Design the frame that carries a tether spool and its motor in a plastic crate. Datum: the spool's middle plane (x = 0), the crate's mid-length (y = 0) and its floor (z = 0).

- Spool: about 3 kg, 194 mm across, axis at y = -70, z = 126, needing 160 mm between supports. Its bearing housings have a 30 mm spigot and three M4 screws on a 44 mm circle.
- Motor: left side, axis at y = 72, z = 52; 17 mm pilot, four M3 on a 32 mm circle. The belt needs 4 mm of adjustment.
- Belt hood: M4 at (y, z) = (-117, 82) and (103, 42), left side.
- Tether eye: M4 screws from below at (±13, 91).
- Handle: an 18 mm tube along x at y = -42, z = 15, leaving to the right. Its M5 screws come up at x = -32 and 38. It lifts 60 N.

Inside, the crate runs from x = -142 to 128 and y = ±185, and is 212 mm deep. The tether pulls 15 N. The frame must be earthed. Twenty a year.

Spool and motor must stay in line with each other, which a flexible plastic crate cannot ensure. One channel bent from 3 mm 5052 sheet holds both. The alloy bends without cracking at a 4 mm inside radius, and the sheet is thick enough for pressed-in nuts, so every screw can be driven from one side.

The uprights stand 166 mm apart inside, 3 mm clear of the spool at each end. They are highest at the spool's axis, 156 mm above the crate's floor, and slope down to both ends.

The bearing holes are 30.6 mm. On the left, the motor's pilot and screws sit in slots that let it slide 4 mm to tension the belt. On the right, a notch 20 mm wide through the bend lets the handle's tube out. A 4 mm hole there takes the earth stud. Four M5 nuts in the base take the bolts that come through the crate's floor.

The model, in build123d:

```python
"""Reel frame. A bent channel; x = 0 is the middle of the spool, and z = 0 lies 8 mm below the crate's floor."""

from math import cos, radians, sin
from build123d import *

CLEAR = {2.2: 2.4, 2.9: 3.2, 3: 3.4, 4: 4.5, 5: 5.5, 6: 6.6, 8: 8.4}
CLINCH = {3: (4.2, 5.6, 1.5), 4: (5.4, 7.9, 2), 5: (6.4, 8.7, 2)}  # nuts that are pressed in: hole, body, height
PLAY = 0.3  # a side, beside printed and laser-cut faces
EURO_R = 12
FLOOR_Z = (5, 8)
SPOOL_Y, SPOOL_Z, SPOOL_X = -70, 134, 7
FLANGE_D = 194
SHEET_T, BEND_R = 3, 4
FRAME_IN, FRAME_Y = 83, (-125, 115)  # half the room between the uprights
FRAME_OUT = FRAME_IN + SHEET_T
FRAME_Z = FLOOR_Z[1]
UPRIGHT_Z = FRAME_Z + SHEET_T + BEND_R
UPRIGHT = [(FRAME_Y[1], 88), (-48, 164), (-92, 164), (FRAME_Y[0], 110)]  # y, z
FRAME_WINDOW, FRAME_WINDOW_AT = 50, (-10, 78)
FRAME_BOLTS = [(x, y) for x in (-55, 55) for y in (-105, 30)]  # x from the spool's middle
EARTH_AT = (45, 95)
HOUSING_SPIGOT = 30
HOUSING_PCD = 44
REEL_MOTOR_AT = (72, 60)
REEL_MOTOR_PCD = 32
REEL_MOTOR_PILOT = 17
TENSION = 4
REEL_MOTOR_SCREWS = [(REEL_MOTOR_PCD / 2 * cos(radians(a)), REEL_MOTOR_PCD / 2 * sin(radians(a))) for a in (45, 135, 225, 315)]
BELT_GUARD_R = (42, 26)
BELT_GUARD_EAR = 5
BELT_GUARD_SCREWS = [(SPOOL_Y - BELT_GUARD_R[0] - BELT_GUARD_EAR, 90), (REEL_MOTOR_AT[0] + BELT_GUARD_R[1] + BELT_GUARD_EAR, 50)]
GUIDE_X = SPOOL_X
GUIDE_FOOT_SCREWS = [(-13, -24), (13, -24)]
HANDLE_D = 18
HANDLE_Y = -42
SADDLE_T = 3
HANDLE_Z = FRAME_Z + SHEET_T + SADDLE_T + HANDLE_D / 2
HANDLE = [(-45, HANDLE_Z), (200, HANDLE_Z), (200, 118), (170, 186), (161, 290), (-12, 290)]  # corners, x from the crate's middle, and z
HANDLE_BOLTS = (20, 90)
UP = (Align.CENTER, Align.CENTER, Align.MIN)
X = Vector(1, 0, 0)
Z = Vector(0, 0, 1)
CUT = Mode.SUBTRACT


def polar(r, angle):
    return r * cos(radians(angle)), r * sin(radians(angle))


def ring_of(r, count, start=0):
    return [polar(r, start + 360 * k / count) for k in range(count)]


def boss(at, way, d, length, mode=Mode.ADD):
    """A round boss of the piece being built, from a point along a direction."""
    with Locations(Plane(at, z_dir=way)):
        Cylinder(d / 2, length, align=UP, mode=mode)


def bore(at, way, d, depth):
    boss(at, way, d, depth, CUT)


def block(xs, ys, zs, mode=Mode.ADD):
    with Locations((sum(xs) / 2, sum(ys) / 2, sum(zs) / 2)):
        Box(*(abs(b - a) for a, b in (xs, ys, zs)), mode=mode)


def both(half):
    return -half, half


def shifted(points, by):
    return [(x + by[0], y + by[1]) for x, y in points]


HANDLE_BOLT_X = [HANDLE[0][0] + x for x in HANDLE_BOLTS]


def upright(with_motor):
    """One side of the reel frame, in (y, z), from where its bend ends."""
    with BuildSketch() as side:
        Polygon((FRAME_Y[0], UPRIGHT_Z), (FRAME_Y[1], UPRIGHT_Z), *UPRIGHT, align=None)
        fillet(side.vertices().filter_by_position(Axis.Y, UPRIGHT_Z + 1, SPOOL_Z + FLANGE_D), EURO_R)
        with Locations((SPOOL_Y, SPOOL_Z)):
            Circle(HOUSING_SPIGOT / 2 + PLAY, mode=CUT)
        if with_motor:  # slots, to tension the belt
            with Locations(REEL_MOTOR_AT):
                SlotCenterToCenter(TENSION, REEL_MOTOR_PILOT + 1, mode=CUT)
                with Locations(*REEL_MOTOR_SCREWS):
                    SlotCenterToCenter(TENSION, CLEAR[3], mode=CUT)
        else:
            with Locations(FRAME_WINDOW_AT):
                Circle(FRAME_WINDOW / 2, mode=CUT)
    return side.sketch


HOUSING_SCREWS = ring_of(HOUSING_PCD / 2, 3, 90)
GUIDE_FOOT_HOLES = shifted(GUIDE_FOOT_SCREWS, (GUIDE_X - SPOOL_X, FRAME_Y[1]))
UPRIGHT_NUTS = [(side, y, z) for side in both(1) for y, z in shifted(HOUSING_SCREWS, (SPOOL_Y, SPOOL_Z))] + [(-1, y, z) for y, z in BELT_GUARD_SCREWS]
FRAME_HANDLE_HOLES = [(x - SPOOL_X, HANDLE_Y) for x in HANDLE_BOLT_X]
HANDLE_NOTCH = (FRAME_IN - 10, HANDLE_Z + HANDLE_D / 2 + 2, HANDLE_D + 2)  # from x, up to z, wide

with BuildPart() as frame:
    with BuildSketch(Plane.XZ.offset(-FRAME_Y[1])):
        with Locations((0, FRAME_Z + FRAME_IN)):
            RectangleRounded(2 * FRAME_OUT, 2 * FRAME_IN, BEND_R + SHEET_T)
            RectangleRounded(2 * FRAME_IN, 2 * (FRAME_IN - SHEET_T), BEND_R, mode=CUT)
        split(bisect_by=Plane.XZ.offset(-UPRIGHT_Z), keep=Keep.TOP)
    extrude(amount=FRAME_Y[1] - FRAME_Y[0])
    extrude(Plane.YZ.offset(-FRAME_OUT) * upright(True), SHEET_T, dir=X)
    extrude(Plane.YZ.offset(FRAME_IN) * upright(False), SHEET_T, dir=X)
    block((HANDLE_NOTCH[0], FRAME_OUT), [HANDLE_Y + y for y in both(HANDLE_NOTCH[2] / 2)], (FRAME_Z, HANDLE_NOTCH[1]), CUT)
    for side, y, z in UPRIGHT_NUTS:
        bore((side * FRAME_IN, y, z), X * side, CLINCH[4][0], SHEET_T)
    bore((FRAME_IN, *EARTH_AT), X, 4, SHEET_T)
    for d, places in ((CLINCH[5][0], FRAME_BOLTS), (CLEAR[5], FRAME_HANDLE_HOLES), (CLEAR[4], GUIDE_FOOT_HOLES)):
        for x, y in places:
            bore((x, y, FRAME_Z), Z, d, SHEET_T)

result = frame.part
```
